In a robot's wrist this shaft takes motion from a mitre gear and passes it to a spur gear at its other end, while a separate sleeve turns on it in between; 60 are needed a year. Measured along it from the mitre gears' common apex, ball bearings of 17 mm bore sit from −100 to −90 and from 141 to 151 mm, the 17 mm bore mitre gear from 15 to 30, the spur gear from 124 to 138 with a hub on to 140.8, which leads thrust into the far bearing's inner ring, and the sleeve's needle bearings, which have no inner ring, from 33 to 45 and 109 to 121. It peaks at 28 N m and turns at up to 4,500 rpm in grease, and both gears are keyed and go on warm. The sleeve carries a mitre gear and a spur gear of its own, peaks at 34 N m and has no other bearings.

Needles without an inner ring run on the shaft itself, so it must be hard and round. I turn it from 16MnCr5 bar, cut the key seats, case-harden it and grind it.

All seats are close to 17 mm, but not the same. Under the two gears the shaft is 17.02 for a press fit. Between them, where the needles run, it is 17.00, because the press size would use up their clearance. The bearing seats are 17.01.

From −90 to 15 mm it is 22 mm thick. The ends of that length stop the near bearing and set the mitre gear at its right distance from the apex.

Each gear has a key 5 mm wide and 12 long, sunk 3 mm. On the 14 mm that are left there, 28 N m gives about 52 MPa in torsion.

Bending is worse, and on its two ball bearings alone the shaft is too slender for it. At a mean radius of 20.7 mm the mitre gear's teeth push with about 1,350 N; with the bearings' middles 241 mm apart that alone makes about 81 N m, or 300 MPa on the same 14 mm, and moves the gear about 0.34 mm aside, where some 0.08 mm is the usual limit. The spur gear adds 700 N, and the sleeve's gears about 950 N at its first needle bearing and 820 N at its second. When all push the same way, that makes about 147 N m, or 550 MPa, and 0.7 mm. So I ask the designers of the sleeve and of the housing to give the sleeve a bearing of its own, which then holds the shaft too, through the needles: a ball bearing 6209, 45 x 85 x 19, from 70 to 89 mm, with the sleeve 45 mm thick there and a seat in the housing in which the outer ring can slide endwise. At the same peaks it takes about 3.9 kN and leaves about 200 N on the near bearing. Over the 117.5 mm from there to the mitre gear, the shaft then bends with about 23 N m, or 87 MPa, and the gear moves about 0.02 mm besides the bearings' play. The shaft itself needs no other shape for this bearing, but mustn't run without it. The model shows only the shaft.

The model, in CadQuery:

```python
"""Cross shaft."""

import cadquery as cq

GEAR_W = 14
THRUST_T = 2
SHAFT_D = 17
COLLAR_D = 22
TRAIN_Y = 108
NEAR_CHEEK = -110
FAR_CHEEK = 141
SMALL_MITRE = (2.5, 20, 15, 30)
PRESS = 0.02
JOURNAL_D = SHAFT_D + PRESS / 2  # k5, under a ball bearing
KEYS = {17: (5, 2), 24: (8, 3), 32: (10, 3), 35: (5, 2), 40: (12, 3), 60: (5, 2)}  # DIN 6885: width, height above the shaft
KEY_L, KEY_DEPTH = 12, 3


def key_shape(shaft, middle, length=KEY_L):
    """A round-ended key on the +x side of a shaft, or its seat."""
    width, rise = KEYS[shaft]
    return (
        cq.Workplane("YZ", origin=(shaft / 2 - KEY_DEPTH, 0, middle))
        .slot2D(length, width, 90)
        .extrude(KEY_DEPTH + rise)
    )


SMALL_BEARING = (17, 35, 10)
CROSS_SEAT = 20
OUTER_Y = TRAIN_Y + GEAR_W + THRUST_T
SHAFT_END = FAR_CHEEK + SMALL_BEARING[2]
WRIST_SHAFTS = {"Cross shaft": (NEAR_CHEEK + CROSS_SEAT - SMALL_BEARING[2], (NEAR_CHEEK + CROSS_SEAT, SMALL_MITRE[2]), (sum(SMALL_MITRE[2:]) / 2, OUTER_Y + GEAR_W / 2)),
                "Pitch shaft": (-140, (-30, SMALL_MITRE[3]), (-125, OUTER_Y + GEAR_W / 2))}


def wrist_shaft_rounds(name):
    """Diameter, from, to, beyond the collar: the cross shaft's land for its mitre gear, the needles' h5 raceway, the train gear's land, the journal."""
    steps = [WRIST_SHAFTS[name][1][1], SMALL_MITRE[3], OUTER_Y, FAR_CHEEK - 1, SHAFT_END]
    return [(d, a, b) for d, a, b in zip((SHAFT_D + PRESS, SHAFT_D, SHAFT_D + PRESS, JOURNAL_D), steps, steps[1:]) if a < b]


def wrist_shaft_profile(name):
    start, (a, b), _ = WRIST_SHAFTS[name]
    r, journal = (SHAFT_D + PRESS) / 2, JOURNAL_D / 2
    foot = journal if a - start == SMALL_BEARING[2] else r
    *rounds, _ = [(d / 2, z) for d, *ends in wrist_shaft_rounds(name) for z in ends]
    return [(0, start), (foot - 0.5, start), (foot, start + 1), (foot, a), (COLLAR_D / 2, a), (COLLAR_D / 2, b), *rounds,
            (journal, SHAFT_END - 1), (journal - 0.5, SHAFT_END), (0, SHAFT_END)]


name = "Cross shaft"

shaft = (
    cq.Workplane("XZ")
    .polyline(wrist_shaft_profile(name))
    .close()
    .revolve(360, (0, 0, 0), (0, 1, 0))
)
for z in WRIST_SHAFTS[name][2]:
    shaft = shaft.cut(key_shape(SHAFT_D, z))

result = shaft
```
